- Joins a drone's landing leg to its centre frame. 50 are needed a year.
- Datum: x outward from the aircraft's centre, y fore and aft, z up from the frame's mid-plane.
- Frame: two 2 mm plates with inner faces at z = ±22. Each has four 4.5 mm holes at x = 113 and 122, y = ±7.
- Leg: two 3 mm cheeks with inner faces at y = ±12.5. Each has 4.5 mm holes at x = 138, z = ±14 and at x = 113, z = 0.
- A tether bracket shares the four lower frame holes and pulls down with up to 175 N at x = 157.
- Landing: 201 N up at x = 361.
- Room: x = 106 to 148, between cables and the stop of a moving crank.
- Nuts cannot be reached between the plates.

With no room for nuts, every screw has to end in this piece, so it is a solid block with threads: 36 mm long, 44 high to fill the frame and 25 wide to space the cheeks.

The landing's moment at the frame screws is 201 N × 244 mm = 49 N m. Over the 44 mm between the plates that is 1.1 kN, or about 280 N for each of four M4 screws. 6061 holds that in threads 9 mm long.

The cheek holes are tapped right through the width, so one hole serves both sides.

The middle carries little, and I open it with a window of 24 by 17 mm and two 8 mm holes. The window's height leaves 3 mm of metal between it and the drilled ends of the frame holes.

The outline, window and cheek holes are all milled from one side. Then the block is faced to width, and the frame threads are tapped in a jig.

The part in build123d (millimetres):

```python
"""Leg block."""

from build123d import *

def corners(x, y, centre=(0, 0)):
    return [(centre[0] + sx * x, centre[1] + sy * y) for sx, sy in ((1, 1), (-1, 1), (-1, -1), (1, -1))]


def at_z(points, z):
    return [(x, y, z) for x, y in points]


UP = (0, 0, 1)
DOWN = (0, 0, -1)
STANDING = (Align.CENTER, Align.CENTER, Align.MIN)
PITCH = {2.5: 0.45, 3: 0.5, 4: 0.7, 5: 0.8, 6: 1}  # ISO 261 coarse
FITTING_H = 44
LEG_BLOCK_X = (108, 144)
LEG_GAP = 25
LEG_BLOCK_BOLTS, LEG_BLOCK_THREAD = corners(4.5, 7, (117.5, 0)), 9
CHEEK_BOLTS = [(138, 14), (138, -14), (113, 0)]
LEG_BLOCK_WINDOW, LEG_BLOCK_WINDOW_X, LEG_BLOCK_HOLE = (24, 17, 4.5), 130, 8
LEG_BLOCK_HOLES = [(LEG_BLOCK_WINDOW_X, z) for z in (15, -15)]


def facing(points, way):
    return [Location(Plane(p, z_dir=way)) for p in points]


def drill(points, way, d, depth):
    with Locations(*facing(points, way)):
        Cylinder(d / 2, depth, align=STANDING, mode=Mode.SUBTRACT)


def tap_blind(points, way, m, depth):
    drill(points, way, m, depth)
    drill(points, way, m - PITCH[m], depth + 2 * PITCH[m])


def pierce(points, d):
    with Locations(*points):
        Circle(d / 2, mode=Mode.SUBTRACT)


with BuildPart() as block:
    with BuildSketch(Plane.XZ):
        with Locations((sum(LEG_BLOCK_X) / 2, 0)):
            RectangleRounded(LEG_BLOCK_X[1] - LEG_BLOCK_X[0], FITTING_H, 1)
        with Locations((LEG_BLOCK_WINDOW_X, 0)):
            RectangleRounded(*LEG_BLOCK_WINDOW, mode=Mode.SUBTRACT)
        pierce(LEG_BLOCK_HOLES, LEG_BLOCK_HOLE)
        pierce(CHEEK_BOLTS, 4)
    extrude(amount=LEG_GAP / 2, both=True)
    tap_blind(at_z(LEG_BLOCK_BOLTS, FITTING_H / 2), DOWN, 4, LEG_BLOCK_THREAD)
    tap_blind(at_z(LEG_BLOCK_BOLTS, -FITTING_H / 2), UP, 4, LEG_BLOCK_THREAD)

result = block.part
```
